A belt case has a steel door, and an inductive safety switch must sense that it is shut. Design the part that holds the switch, which is an M12 x 1 barrel 60 mm long with two nuts, 17 mm across flats and 4 mm thick. Its axis lies 42 mm above the case's 3 mm steel floor and square to the door, and its face stands 1 mm from the door's inner face. The shut door's folded edge reaches 13 mm inward from that inner face. Expect belt dust and vibration; 60 cases are built a year.

An angle of 2 mm DC01 does this with one bend. It is laser cut, welded to the floor and powder coated together with the case.

The upright stands 28 mm behind the door's inner face. That leaves 15 mm to the door's folded edge, of which the front nut takes 4. The foot, 30 mm long, points away from the door; turned the other way it would run into that edge.

The upright is 58 mm high, 16 mm above the switch's axis, and 32 mm wide. A 17 mm nut reaches 9.8 mm from the axis at its corners, so it bears fully on the sheet. The hole is 12.5 mm. The two nuts clamp the barrel from both sides, and with them the fitter sets the 1 mm gap, which takes up the tolerance of bend and weld.

The model, in OpenSCAD:

```openscad
// Switch bracket.

$fn = 96;

SHEET = 2;  // all folded sheet; the inside bend radius is one thickness
CLOSE_12 = 12.5;  // close hole for the switch's M12 barrel
RISER_TOP = 490;
CASE_END = 3;
BELT_SWITCH_Z = 535;

high = BELT_SWITCH_Z - RISER_TOP - CASE_END;
width = 32;
foot = 30;
top = high + 16;
eps = 0.01;

// Area above and right of a bend of radius r, out to the far corner.
module inside_bend(r, far) {
    centre = 2 * SHEET;
    polygon(concat(
        [for (i = [0 : $fn / 4])
            let (a = 180 + i * 360 / $fn)
            [centre + r * cos(a), centre + r * sin(a)]],
        [[far.x, centre - r], far, [centre - r, far.y]]
    ));
}

// Section of bent sheet, with the metal inside the corner at the origin.
module folded() {
    difference() {
        inside_bend(2 * SHEET, [foot, top]);
        inside_bend(SHEET, [foot + eps, top + eps]);
    }
}

difference() {
    rotate([90, 0, 0])
        linear_extrude(width, center = true)
            folded();
    translate([-eps, 0, high])
        rotate([0, 90, 0])
            cylinder(d = CLOSE_12, h = SHEET + 2 * eps);
}
```
